- Sits between a keypad's steel backplate and a wall or post that may be rough.
- The plate is 97.5 x 135 mm with 9 mm corners. A painted skirt on the keypad's body surrounds it and ends level with the plate's rear face; the skirt must not rub on the wall.
- From the plate's middle: four M6 bolts on a 70 mm square, in 7 mm holes, and one 9 mm cable through a 22 mm hole.
- Water running down the wall must not follow the bolts or the cable inside.
- The bolts clamp the joint for the product's life, at -30 to +65 °C.
- The complete keypad may stand 90 mm from the wall, and the rest of it takes 76.2 mm.
- 20,000 a year.

This joint is clamped once and stays shut, so it wants a firm sheet that keeps its thickness under the bolts. I use solid EPDM, 1.5 mm thick. It holds the skirt off the wall by about that much and brings the keypad to 77.7 mm, well inside 90.

The outline is the backplate's own, so the edges line up when it is stuck on. The holes do the sealing: 5.5 mm for a 6 mm bolt and 8 mm for a 9 mm cable, so the rubber stretches round each and leaves no gap.

With only five round holes in a plain outline, it is cut on a steel-rule die from adhesive-backed sheet.

The part in CadQuery (millimetres):

```python
"""Wall gasket."""

import cadquery as cq

BACK_OUTLINE = (97.5, 135, 9)
WALL_GASKET_T = 1.5
BOLT_PITCH = 70
BOLT_GRIP_D = 5.5
CABLE_GRIP_D = 8

width, height, corner_r = BACK_OUTLINE

result = (
    cq.Workplane("XY")
    .rect(width, height)
    .extrude(WALL_GASKET_T)
    .edges("|Z")
    .fillet(corner_r)
    .cut(cq.Workplane("XY").circle(CABLE_GRIP_D / 2).extrude(WALL_GASKET_T))
    .cut(
        cq.Workplane("XY")
        .rarray(BOLT_PITCH, BOLT_PITCH, 2, 2)
        .circle(BOLT_GRIP_D / 2)
        .extrude(WALL_GASKET_T)
    )
)
```
